A 42 mm power chip lies dry among loose discs and foils; this part carries them in as one cell and keeps them centred, twice in each module, 40,000 a year. Above the copper pad, the 42 mm layers end at 1.7 mm, 38 mm layers at 3.0 mm and a 38 mm pressure piece at 7.0 mm, under a terminal; the cell is loaded upside down, turned onto the pad, and must then grip the pressure piece pushed in from above, while 16 kN passes through the stack alone. One stack's gate wire leaves radially in a 1.0 mm sleeve, its axis 6.1 mm above the pad, and must not shift when handled; the other stack has control leads laid along the part's top, four 6.5 mm insulating sleeves surround each stack on a 36 mm square, and all sits in gel at −40 to 125 °C.

Silicone insulates, stays soft in the cold and can stretch over the pressure piece. It is compression moulded, and one shape serves both stacks.

Bores of 42.2 and 38.2 mm centre the layers with 0.2 mm play. Above them a 37.5 mm lip stops the 38 mm disc falling through while the cell is loaded upside down. It later stretches 0.5 mm to grip the pressure piece. The bores only narrow towards the lip, so the mould core draws out from below.

The screw sleeves leave 2 × (36/√2 − 3.25) = 44.4 mm. The ring is 44.2 mm outside as moulded, and if the stretched lip swells it against a sleeve, the soft rubber gives way.

Its top is 5.6 mm above the pad, just where the gate wire's sleeve lies, and gives the control leads a ledge almost 3 mm wide. A fork with a 0.8 mm slit pinches the 1.0 mm sleeve. The fork ends at 6.8 mm, 0.2 mm below the terminal, so the ring takes no clamp load.

CAD program (OpenSCAD, mm):

```openscad
// Locating ring. Centres discs, foils and chip with play; only its lip, which has a lead-in, grips the pressure piece.

$fn = 192;

BASE_T = 10;
STRAP_T = 3;
PAD_LAP = 0.05;  // lapped off each face of a strap that carries current or heat in a stack
CERAMIC_T = 1.5;
CHIP_D = 42;
CHIP_T = 0.4;
CONTACT_D = 38;
DISC_T = 1;
FOIL_T = 0.3;
RING_D = 44.2;
RING_PLAY = 0.2;
RING_LEAD = 0.4;
RING_STRETCH = 0.5;  // of the lip on the pressure piece; it is drawn as moulded
// a fork on the ring grips the gate wire's sleeve
FORK_W = 4;
FORK_SLIT = 0.8;
FORK_H = 1.2;
BAR_Z = BASE_T + CERAMIC_T;
LOWER_Z = BAR_Z + STRAP_T - 2 * PAD_LAP;
CHIP_Z = LOWER_Z + DISC_T + FOIL_T;
GATE_Z = CHIP_Z + CHIP_T;
PIECE_Z = GATE_Z + FOIL_T + DISC_T;
WIRE_RISE = 4.4;
TUBE_D = 1;
RING_H = GATE_Z + WIRE_RISE - TUBE_D / 2 - LOWER_Z;  // the sleeved wire lies on the locating ring

eps = 0.01;

// A rectangle along x, centred on y = 0.
module band(start, end, width) {
    translate([start, -width / 2])
        square([end - start, width]);
}

wide = (CHIP_D + RING_PLAY) / 2;
narrow = (CONTACT_D + RING_PLAY) / 2;
lip = (CONTACT_D - RING_STRETCH) / 2;
step = GATE_Z - LOWER_Z;
throat = PIECE_Z - LOWER_Z;

module ring() {
    rotate_extrude()
        polygon([
            [wide + RING_LEAD, 0],
            [RING_D / 2, 0],
            [RING_D / 2, RING_H],
            [lip + RING_LEAD, RING_H],
            [lip, RING_H - RING_LEAD],
            [lip, throat + RING_LEAD],
            [narrow, throat],
            [narrow, step],
            [wide, step],
            [wide, RING_LEAD]
        ]);
}

module fork() {
    translate([0, 0, RING_H - eps])
        linear_extrude(FORK_H + eps)
            difference() {
                intersection() {
                    circle(d = RING_D);
                    band(-RING_D, 0, FORK_W);
                }
                circle(r = lip + RING_LEAD);
                band(-RING_D, 0, FORK_SLIT);
            }
}

union() {
    ring();
    fork();
}
```
